Keep wet, caking litter off the lip of a wheel-shaft seal. The part turns with the axle at 80 rpm, just outside a fixed bearing housing. Distances are from the axle's shoulder.

- Axle: 14.98 mm in diameter beyond a shoulder 17.7 mm across.
- The wheel hub, 28 mm across at its end, is drawn toward the shoulder by a screw. Its end face must stand 2 mm from the shoulder.
- The housing's nose is 44 mm across and ends 3.5 mm inboard of the shoulder. Its flange is a further 32.5 mm inboard.
- It must come off by hand once the wheel and its key are off.
- It is washed down between flocks.
- Four to a robot, 40 a year.

A plain disc would leave the 3.5 mm gap at the housing open from the side. I make it a cup whose skirt laps over the nose, so litter must turn a corner through a narrow gap to reach the seal.

The floor is 2 mm thick, which sets the hub at its distance when all three are clamped together. The skirt reaches 8 mm inboard and covers 4.5 mm of the nose. Its inside is 45 mm across, for a 0.5 mm radial gap. The 15.1 mm bore slides on the axle by hand and can shift by only 0.06 mm, so the skirt does not rub.

It is turned from 6061-T6 bar and hollowed from one end, with the skirt 2.5 mm thick. Anodising protects it from the washing.

The model, in build123d:

```python
"""Litter slinger."""

from build123d import *

HOUSING_D = 44
LEAD_IN = 0.5
SLINGER_D, SLINGER_T, SLINGER_L, SLINGER_GAP, SLINGER_BORE = 50, 2, 10, 0.5, 15.1  # its skirt laps over the housing's nose, as a labyrinth


def rounded(corners):
    """A polygon from (point, radius) pairs."""
    with BuildSketch(mode=Mode.PRIVATE) as sketch:
        with BuildLine():
            Polyline(*[p for p, _ in corners], close=True)
        make_face()
        for p, radius in corners:
            if radius:
                fillet(sketch.vertices().sort_by_distance(Vector(p))[0], radius)
    return sketch.sketch


def turned(*points):
    """The half section of a round piece, from (radius, z) points, ready to revolve."""
    return Plane.XZ * rounded([(p[:2], p[2] if len(p) > 2 else 0) for p in points])


bore, skirt, rim, c = SLINGER_BORE / 2, HOUSING_D / 2 + SLINGER_GAP, SLINGER_D / 2, LEAD_IN
end = SLINGER_T - SLINGER_L
with BuildPart() as slinger:
    revolve(turned((bore + 0.2, 0), (skirt, 0), (skirt, end + c), (skirt + c, end), (rim - c, end), (rim, end + c), (rim, SLINGER_T - c), (rim - c, SLINGER_T), (bore, SLINGER_T), (bore, 0.2)), Axis.Z)

result = slinger.part
```
